- Closes a small spur gearbox and carries its output shaft.
- Datum: motor axis; z = 0 at the motor's front face; y toward the output shaft, at (0, 7).
- Rear plate: 37 mm across, flange to z = 1.8, a 34.8 mm spigot to z = 3, two M2 threads at radius 15, at 37° and 217°.
- Two fixed 2.5 mm axles at (9.49, -0.34) and (4.45, -8.39), ending at z = 20.5. Gear clusters on them end at z = 17.95 and 14.3 and need an end stop. The axles enter blind as the box is closed.
- Gears reach 16.4 mm from the motor axis, up to z = 17.95.
- Output bush: 8.04 mm outside, pressed in; 170 N sideways when someone leans on the machine.
- Mounting: 2 mm bracket on the face at z = 22.5, M3x6 screws, six positions on a 31 mm circle from the x axis; its slot takes a 12 mm boss.
- Greased inside. 4,000 a year.

A cup with a boss, ribs and stepped pads would be slow to mill 4,000 times a year, so it is die cast in zinc. Only the bush seat, axle holes, screw holes and threads are machined.

The hollow starts at 35 mm and narrows with 1.4° of draft, which still leaves about 0.7 mm round the gears. The outside is 37 mm with 0.7° of draft, so the wall is 1 to 1.2 mm. The front wall is 4 mm: an M3x6 screw through the 2 mm bracket uses all of it and ends flush inside. The 12 mm boss, 6 mm high, makes the bush seat 10 mm long for the side load.

Two 5 mm pads stop the clusters with 0.2 mm of play. Each has a 3.6 mm funnel that guides the axle into its 2.52 mm hole, since nobody can see it there. The M2 screws run down ribs on the wall, placed where the gears leave room, with heads sunk below the face.

CAD program (CadQuery, mm):

```python
"""Gearbox housing."""

import math
import cadquery as cq

M3 = 3
M2_CLEAR = 2.2
BOX_D, BOX_L, BOX_FRONT_T = 37, 22.5, 4
BOX_BORE, BOX_DRAFT, BOX_CORE_DRAFT = 35, 0.7, 1.4
FACE_PCD, FACE_HOLES, SHAFT_OFFSET = 31, 6, 7
BOSS_D, BOSS_H = 12, 6
REAR_T = 3
REAR_FLANGE_T = 1.8
TIE_R, TIE_ANGLES, TIE_BOSS_D, TIE_HEAD_D, TIE_HEAD_DEPTH = 15, (37, 217), 4, 4.2, 1.8
FRONT_PAD_D = 5
FUNNEL_D, FUNNEL_DEPTH = 3.6, 0.8  # cast into the housing's pads, to catch the axles as the box is closed
MODULE = 0.5
PINION_TEETH, WHEEL_TEETH, OUTPUT_TEETH = 12, 26, 36  # (26/12)^3 x 36/12 = 30.5 : 1
AXLE_SLIP_D = 2.52
CLUSTER_L = 7.2
CLUSTER_ZS, END_PLAY = (3.45, 7.1, 10.75), 0.2  # play to each cast thrust pad
BUSH_SEAT = 8
LEAD_IN = 0.3


def polar(r, angle):
    return r * math.cos(math.radians(angle)), r * math.sin(math.radians(angle))


def slope(length, angle):
    return length * math.tan(math.radians(angle))


BOX_FLOOR = BOX_L - BOX_FRONT_T
STAGE_SPAN = MODULE * (PINION_TEETH + WHEEL_TEETH) / 2
OUTPUT_SPAN = MODULE * (PINION_TEETH + OUTPUT_TEETH) / 2
AXLE_ANGLE = math.degrees(math.asin((STAGE_SPAN**2 + SHAFT_OFFSET**2 - OUTPUT_SPAN**2) / (2 * STAGE_SPAN * SHAFT_OFFSET)))
OUTPUT_AXIS = (0, SHAFT_OFFSET)
AXLE_A, AXLE_B = polar(STAGE_SPAN, AXLE_ANGLE), polar(STAGE_SPAN, AXLE_ANGLE - 60)
FACE_POINTS = [polar(FACE_PCD / 2, 360 * k / FACE_HOLES) for k in range(FACE_HOLES)]
TIE_POINTS = [polar(TIE_R, a) for a in TIE_ANGLES]


def turned(points):
    """A solid of revolution about z from its (radius, height) outline."""
    return cq.Workplane("XZ").polyline(points).close().revolve(360, (0, 0, 0), (0, 1, 0))


def bore(d, length, chamfer):
    """A hole from z = 0 up, with a lead-in at both ends."""
    r = d / 2
    return turned([(0, 0), (r + chamfer, 0), (r, chamfer), (r, length - chamfer), (r + chamfer, length), (0, length)])


def gearbox_room():
    """The hollow of the housing, less its screw ribs and its thrust pads with their funnels."""
    depth = BOX_FLOOR - REAR_FLANGE_T
    room = cq.Workplane(
        obj=cq.Solid.makeCone(BOX_BORE / 2, BOX_BORE / 2 - slope(depth, BOX_CORE_DRAFT), depth, cq.Vector(0, 0, REAR_FLANGE_T))
    )
    for angle in TIE_ANGLES:
        rib = (
            cq.Workplane("XY", origin=(*polar(TIE_R + 2, angle), REAR_T))
            .slot2D(4 + TIE_BOSS_D, TIE_BOSS_D, angle)
            .extrude(depth, taper=-BOX_CORE_DRAFT)
        )
        room = room.cut(rib)
    room = room.faces(">Z").edges().fillet(0.4)
    for at, z in ((AXLE_A, CLUSTER_ZS[2]), (AXLE_B, CLUSTER_ZS[1])):
        base = cq.Vector(*at, z + CLUSTER_L + END_PLAY)
        pad = cq.Solid.makeCone(FRONT_PAD_D / 2, FRONT_PAD_D / 2 + slope(5, 3), 5, base)
        funnel = cq.Solid.makeCone(FUNNEL_D / 2, FUNNEL_D / 2 - FUNNEL_DEPTH, FUNNEL_DEPTH, base)
        room = room.cut(cq.Workplane(obj=pad)).union(cq.Workplane(obj=funnel))
    return room


def gearbox_casting():
    length = BOX_L - REAR_FLANGE_T
    body = cq.Solid.makeCone(BOX_D / 2, BOX_D / 2 - slope(length, BOX_DRAFT), length, cq.Vector(0, 0, REAR_FLANGE_T))
    boss = cq.Solid.makeCone(BOSS_D / 2, BOSS_D / 2 - slope(BOSS_H, 1.5), BOSS_H, cq.Vector(*OUTPUT_AXIS, BOX_L))
    return (
        cq.Workplane(obj=body)
        .edges(">Z")
        .fillet(0.5)
        .union(cq.Workplane(obj=boss))
        .edges(cq.selectors.NearestToPointSelector((*OUTPUT_AXIS, BOX_L)))
        .fillet(0.3)
        .cut(gearbox_room())
    )


front = cq.Workplane("XY", origin=(0, 0, BOX_L))
housing = (
    gearbox_casting()
    .cut(bore(BUSH_SEAT, BOX_FRONT_T + BOSS_H, LEAD_IN).translate((*OUTPUT_AXIS, BOX_FLOOR)))
    .copyWorkplane(front)
    .pushPoints(FACE_POINTS)
    .circle(M3 / 2)
    .cutBlind(-(BOX_FRONT_T + 1))
    .copyWorkplane(front)
    .pushPoints([AXLE_A, AXLE_B])
    .hole(AXLE_SLIP_D)
    .copyWorkplane(front)
    .pushPoints(TIE_POINTS)
    .cboreHole(M2_CLEAR, TIE_HEAD_D, TIE_HEAD_DEPTH)
)

result = housing
```
